- Two foil packs of a vacuum bellows meet at this part. It joins them gas-tight and holds a plastic guide ring at mid-length.
- Packs, one on each face: 157 mm outside, 127 mm inside, 0.2 mm 316L foil with a flat land 0.6 mm wide at the outer edge. Each is fusion-welded at that edge, without filler, with a chill ring beside the seam to centre it and take heat.
- Guide ring, on the same axis: it is pushed in from one end, closes, and springs open. Its groove is 122 mm across at the root and 1.6 mm wide; its shoulders are 124.8 mm across.
- Load: about 660 N pressing on each outer seam along the axis with the packs closed, from air and spring together, and about 8 N sideways from the guide ring if the bellows lies on its side.
- Vacuum inside, air outside, bake-out at 80 °C.
- Axial thickness is lost to the stroke.
- 200 a year.

Thickness follows from the guide ring's groove: 1.5 mm leaves 0.1 mm of end play in 1.6 mm. The bore is 122 mm, to lie on the groove's root, and catches the ring's shoulders by 1.4 mm. Its edges have 0.3 mm chamfers, so the plastic enters without being shaved.

A solid 1.5 mm edge would melt poorly with 0.2 mm foil. A groove in the outside, 0.7 mm wide and 1.2 mm deep, leaves two lips 0.4 mm thick, one for each pack and each twice the foil. The chill ring sits in the same groove.

The material is 316L, like the foil. It is turned from hollow bar with lips and bore in one chucking, so that the guide runs true to the welds; then it is parted off and the parted face is ground. The 660 N spreads over π × 157 = 493 mm of seam, or 1.3 N/mm, and bends the lips to about 60 MPa at their roots.

The model, in build123d:

```python
"""Guide carrier."""

from build123d import *

PACK_OD = 157
FOIL = 0.2
EDGE = 0.3
CARRIER_ID, CARRIER_T = 122, 1.5
CARRIER_LIP, CARRIER_LIP_L = 2 * FOIL, 1.2  # one weld lip for each pack
CHILL_W = CARRIER_T - 2 * CARRIER_LIP  # a groove for the chill ring that centres it in welding
CHILL_D = PACK_OD - 2 * CARRIER_LIP_L

with BuildPart() as carrier:
    with BuildSketch(Plane.XZ) as section:
        with Locations((CARRIER_ID / 2, 0)):
            Rectangle((PACK_OD - CARRIER_ID) / 2, CARRIER_T, align=Align.MIN)
        chamfer(section.vertices().group_by(Axis.X)[0], EDGE)
        with Locations((CHILL_D / 2, CARRIER_LIP)):
            Rectangle(CARRIER_LIP_L, CHILL_W, align=Align.MIN, mode=Mode.SUBTRACT)
    revolve(axis=Axis.Z)

result = carrier.part
```
